- Job: the cross-member on top of a two-legged support. It joins the support to the two rails of a roller bed.
- Datum: the centre of its top face; x runs along the rails, y across them.
- Rails: flat lower flanges rest on it from y = ±185 to ±225 mm. They are held by four M8 bolts at x = ±31, y = ±208 mm. Flange nuts (13 mm across flats) are tightened from below with a socket.
- Legs: two upright tubes, 57 mm outside, at y = ±178 mm, are welded underneath. An inner tube may be pushed up against the head inside each.
- Load: 4.8 kN down, half over each leg, plus light sideways pushes.
- Room: 550 mm across the rails.
- Indoors, with coolant. 6,000 a year.

Each rail stands almost over a leg, so the head mainly has to join parts and keep them square. A shallow channel does that. It is laser-cut from 2.66 mm S235 and folded twice, open downward.

- The flat top is 450 mm long, level with the outer edges of the rail flanges, and closes the tubes' upper ends. That makes it the stop for the inner tubes.
- The sides are 20 mm high overall and stiffen the plate across the bed.
- The width of 94 mm comes from the socket. Each bolt centre lies 13.3 mm from the inside of the folded side and 14.6 mm from the leg tube, enough for a socket on a 13 mm nut.
- The bolt holes are 9 mm, to take up welding and folding tolerances.

The head is powder coated after the legs are welded on.

The model, in OpenSCAD:

```openscad
// Head. Channel along y, open downward; its top lies on z = 0.

$fn = 96;

WIDTH = 450;
SHEET = 2.66;  // 12 gauge, for rails, heads and feet; also the inside radius of the folds
BOLT_HOLE = 9;
CORNER = 2;
HEAD_W = 94;
HEAD_H = 20;
BOLT_X = 31;
BOLT_Y = 208;

eps = 0.01;

// Rectangle hanging from y = 0, with its two upper corners rounded
module arch(w, h, r) {
    step = 360 / $fn;
    polygon(concat(
        [[-w / 2, -h]],
        [for (a = [180:-step:90]) [r - w / 2 + r * cos(a), r * sin(a) - r]],
        [for (a = [90:-step:0]) [w / 2 - r + r * cos(a), r * sin(a) - r]],
        [[w / 2, -h]]
    ));
}

module section() {
    difference() {
        arch(HEAD_W, HEAD_H + eps, 2 * SHEET);
        translate([0, -SHEET]) arch(HEAD_W - 2 * SHEET, HEAD_H, SHEET);
    }
}

// Side view, with the lower corners of the flanges rounded
module side_view() {
    translate([0, -HEAD_H])
        mirror([0, 1]) arch(WIDTH, HEAD_H + eps, CORNER);
}

difference() {
    intersection() {
        rotate([90, 0, 0])
            linear_extrude(WIDTH + 2 * eps, center = true) section();
        rotate([90, 0, 90])
            linear_extrude(HEAD_W + 2 * eps, center = true) side_view();
    }
    for (x = [-BOLT_X, BOLT_X], y = [-BOLT_Y, BOLT_Y])
        translate([x, y, -SHEET - eps])
            cylinder(d = BOLT_HOLE, h = SHEET + 2 * eps);
}
```
